- Job: carries the seven string saddles of a fixed guitar bridge and ties them to a flat wooden body. 20,000 a year.
- Datum: the line of the mounting screws and the centreline; forward is toward the neck.
- Mounting: four 4 mm countersunk wood screws (90 degree heads, 8 mm across), 5.25 and 26.25 mm each side of centre. Saddles pass just above the heads.
- Strings: seven, 10.5 mm apart, rising from the body 6.1 mm forward (lowest string), then 0.8 mm further each. The lowest is 1.6 mm thick; its saddle can cover everything up to 0.3 mm in front of that point.
- Saddles: a row 73.4 mm wide, to be held within 0.3 mm a side. Their screw feet press down with 90 N a saddle, from 11 to 23 mm forward, on a flat face 2.6 to 3.4 mm above the body.
- Behind each saddle an M3 screw, 3.5 mm above that face, pulls forward with 90 N. Its 5.6 mm head bears 11.1 mm behind the datum, and it tilts up to 7 degrees.
- A spring round each screw pushes back on this part. It needs 4 mm behind the saddle, which comes to 4.2 mm behind the datum.
- Hands rest on it; it must conduct, and be glossy black.

The screws pull forward and the feet press down, so the part is a tray: a floor, a rear wall for the screw heads, side walls for the row, and an open front. It is a zinc die casting with 2 degrees of draft, plated in black nickel, which conducts.

The floor is 3 mm, which buries the countersunk heads. The rear wall has to fit between screw heads and springs, at most 2.9 mm. It is 2.7 mm at the floor and 2.45 mm at the screws. Seven pulls of 90 N, 3.5 mm up, bend its foot with 630 × 3.5 / (73.8 × 2.7² / 6) = 25 MPa, which is low for zinc. It is 10.5 mm high, so the heads bear below its rounded top edge.

A tilted M3 screw needs about 3.3 mm in this wall; the holes are 3.6 mm, drilled because they lie across the die's pull. String holes of 4 mm leave the lowest string about 1.7 mm beside its saddle. The side walls stand 73.8 mm apart. The underside is faced flat for the body.

The model, in FreeCAD:

```python
"""Baseplate.

The origin is on the underside, at the rear edge and the centreline; +x is forward, +y the bass side.
The brief's datum, the line of the mounting screws, is at x = 11.2.
"""

from math import radians, sqrt, tan
import FreeCAD as App
import Part
from FreeCAD import Vector

STRINGS, PITCH = 7, 10.5
STRING_Y = [(STRINGS // 2 - i) * PITCH for i in range(STRINGS)]  # bass first
PLATE_L, PLATE_W, FLOOR = 38, 83, 3
REAR_W, TAPER_L, TAPER_R = 80.5, 14, 80  # the sides draw in toward the rear corners
CORNER_R = 6.5
WALL, WALL_H = 2.8, 10.5
TRAY_W, TRAY_R = 73.8, 3.5  # the side walls keep the row of saddles within 0.2 a side
LEVEL_L, FRONT_H, FRONT_R = 8, 8.5, 1.5  # the side walls fall toward the front
RIM_R, EDGE_R = 1, 0.5
PLATE_DRAFT = 2
UNDER_CHAMFER = 0.5  # round the underside
HOLE_CHAMFER = 0.3  # under the string holes
STRING_HOLE_D, STRING_MOUTH_D = 4, 5
STRING_HOLE_X, STRING_HOLE_STEP = 19.7, 0.8  # the row slants back toward the bass side
MOUNT_D, MOUNT_SINK_D = 5.2, 8.4  # a DIN 7997 wood screw of 4, with its 90 degree head, lies flush
MOUNT_X = 11.2  # the saddles beside a hole are taken off to drive its screw
SCREW_HOLE_D, SCREW_Z = 3.6, 6.5  # ISO 273 coarse for M3, so that the screw can tilt
STRING_HOLES = [(STRING_HOLE_X - STRING_HOLE_STEP * y / PITCH, y) for y in STRING_Y]
MOUNT_HOLES = [(MOUNT_X, k * PITCH) for k in (2.5, 0.5, -0.5, -2.5)]
LEAN = tan(radians(PLATE_DRAFT))


def rounded_wire(corners, z, inset):
    """A polygon of counterclockwise (x, y, radius) corners, with its sides moved in by inset."""
    points = [Vector(x, y, z) for x, y, r in corners]
    up = Vector(0, 0, 1)
    bends = []
    for i, (x, y, r) in enumerate(corners):
        p = points[i]
        before = (p - points[i - 1]).normalize().cross(up)  # outward normals of the two sides
        after = (points[(i + 1) % len(points)] - p).normalize().cross(up)
        miter = (before + after) * (1 / (1 + before.dot(after)))
        if r:
            centre = p - miter * r
            middle = (before + after).normalize()
            bends.append([centre + n * (r - inset) for n in (before, middle, after)])
        else:
            bends.append([p - miter * inset])

    edges = []
    for i, bend in enumerate(bends):
        edges.append(Part.LineSegment(bends[i - 1][-1], bend[0]).toShape())
        if len(bend) == 3:
            edges.append(Part.Arc(*bend).toShape())
    return Part.Wire(edges)


def drafted_block(corners, z, height, lean):
    """A block that narrows upward by lean, or widens if lean is negative."""
    foot = rounded_wire(corners, z, 0)
    head = rounded_wire(corners, z + height, height * lean)
    faces = []
    for face in Part.makeLoft([foot, head], True, True).Faces:
        if not isinstance(face.Surface, (Part.Plane, Part.Cone)):
            # a loft makes splines of the flat sides, which chamfer and fillet inexactly
            points = [v.Point for v in face.OuterWire.OrderedVertexes]
            face = Part.Face(Part.makePolygon(points + points[:1]))
        faces.append(face)
    return Part.Solid(Part.Shell(faces))


def plate_outline():
    side = [(0, REAR_W / 2, CORNER_R), (TAPER_L, PLATE_W / 2, TAPER_R), (PLATE_L, PLATE_W / 2, 0)]
    return [(x, -y, r) for x, y, r in side] + side[::-1]


def floor_face(shape):
    return min(shape.Faces, key=lambda f: abs(f.CenterOfMass.z - FLOOR))


def underside(shape):
    return min(shape.Faces, key=lambda f: f.CenterOfMass.z)


def plate_casting():
    """The tray with its cored holes."""
    tray = drafted_block(plate_outline(), 0, WALL_H, LEAN)

    # fall of the side walls
    run, drop = PLATE_L - LEVEL_L, WALL_H - FRONT_H
    radius = (run**2 + drop**2) / (2 * drop)  # level at the start
    start = Vector(LEVEL_L, -PLATE_W, WALL_H)
    middle = Vector(LEVEL_L + run / 2, -PLATE_W, WALL_H - radius + sqrt(radius**2 - (run / 2) ** 2))
    end = Vector(PLATE_L, -PLATE_W, FRONT_H)
    arc = Part.Arc(start, middle, end).toShape()
    rest = Part.makePolygon([end, Vector(PLATE_L, -PLATE_W, WALL_H), start])
    fall = Part.Face(Part.Wire([arc] + rest.Edges)).extrude(Vector(0, 2 * PLATE_W, 0))
    tray = tray.cut(fall)

    front = max(tray.Faces, key=lambda f: f.CenterOfMass.x)
    tray = tray.makeFillet(FRONT_R, [max(front.Edges, key=lambda e: e.CenterOfMass.z)])
    top = max(tray.Faces, key=lambda f: f.CenterOfMass.z)
    tray = tray.makeFillet(RIM_R, [min(top.Edges, key=lambda e: e.CenterOfMass.x)])

    hollow = drafted_block(
        [
            (WALL, -TRAY_W / 2, TRAY_R),
            (WALL + PLATE_L, -TRAY_W / 2, 0),
            (WALL + PLATE_L, TRAY_W / 2, 0),
            (WALL, TRAY_W / 2, TRAY_R),
        ],
        FLOOR,
        WALL_H,
        -LEAN,
    )
    tray = tray.cut(hollow)

    edges = sorted(floor_face(tray).Edges, key=lambda e: e.CenterOfMass.x)
    tray = tray.makeFillet(EDGE_R, edges[:-1])  # foot of the walls
    lip = max(floor_face(tray).Edges, key=lambda e: e.CenterOfMass.x)
    tray = tray.makeFillet(EDGE_R, [lip])  # front lip, and on round the walls' inner rim

    for places, d, mouth in ((STRING_HOLES, STRING_HOLE_D, STRING_MOUTH_D), (MOUNT_HOLES, MOUNT_D, MOUNT_SINK_D)):
        cores = [Part.makeCone(d / 2, d / 2 + FLOOR * LEAN, FLOOR, Vector(x, y, 0)) for x, y in places]
        sinks = [Part.makeCone(0, mouth / 2, mouth / 2, Vector(x, y, FLOOR - mouth / 2)) for x, y in places]
        tray = tray.cut(cores).cut(sinks)
    return tray


plate = plate_casting()
string_hole_edges = [
    e
    for e in underside(plate).Edges
    if isinstance(e.Curve, Part.Circle) and e.isClosed() and 2 * e.Curve.Radius < STRING_MOUTH_D
]
plate = plate.makeChamfer(HOLE_CHAMFER, string_hole_edges)
plate = plate.makeChamfer(UNDER_CHAMFER, underside(plate).OuterWire.Edges)
screw_holes = [
    Part.makeCylinder(SCREW_HOLE_D / 2, WALL, Vector(0, y, SCREW_Z), Vector(1, 0, 0))
    for y in STRING_Y
]
plate = plate.cut(screw_holes)

result = plate
Part.show(result)
```
